Under a mower's blade motor, a rubber bellows must be clamped so that water cannot get past it, and so that the blade guard can come off without loosening it.

The motor stands in a plastic cup. Round the cup's flat foot, outside a radius of 31.2 mm, runs a step 1.5 mm deep. The bellows' lip, 2 mm thick when free, lies in it. Six M4 threads of the motor are reached through the foot on a radius of 22 mm, 60 degrees apart: three hold the motor, three the guard. A spinning collar, 12 mm across, passes through the middle. The guard's top has a recess 68.2 mm across and 1.3 mm deep, which must centre on this part.

Wet grass reaches it. 40,000 a year.

The lip needs even pressure all round, but the screws stand well inside it. So I use a stiff flat ring rather than separate washers: galvanised steel, 1.5 mm thick.

It is 68 mm across. That covers the lip out to a radius of 34 mm and lets the ring's edge centre the guard with 0.1 mm all round. When the ring meets the cup's foot, the lip is squeezed from 2 to 1.5 mm, a quarter, and the steel then stops on hard plastic, so the squeeze does not depend on the fitter.

All six holes are 4.5 mm. The three motor screws clamp ring, cup and motor together; the guard's three only pass through, so the seal stays shut when the guard is off. The 26 mm bore leaves 7 mm round the spinning collar. With no bends, the part is pierced and blanked in one stroke. Its cut edges are bare steel and may stain.

The model, in CadQuery:

```python
"""Lip plate. Clamps the bellows' lip under the motor's own screws, so that the guard comes off without loosening it."""

import math
import cadquery as cq

LIP_PLATE = (68, 26, 1.5)
MOTOR_SCREW_R = 22


def polar(radius, count, start=0, centre=(0, 0)):
    return [(centre[0] + radius * math.cos(a), centre[1] + radius * math.sin(a)) for a in (math.radians(start + 360 * k / count) for k in range(count))]


MOTOR_SCREWS = polar(MOTOR_SCREW_R, 3)
GUARD_SCREWS = polar(MOTOR_SCREW_R, 3, 60)

outside, bore, thick = LIP_PLATE
result = (
    cq.Workplane("XY")
    .circle(outside / 2)
    .circle(bore / 2)
    .extrude(thick)
    .pushPoints(MOTOR_SCREWS + GUARD_SCREWS)
    .circle(2.25)
    .cutThruAll()
)
```
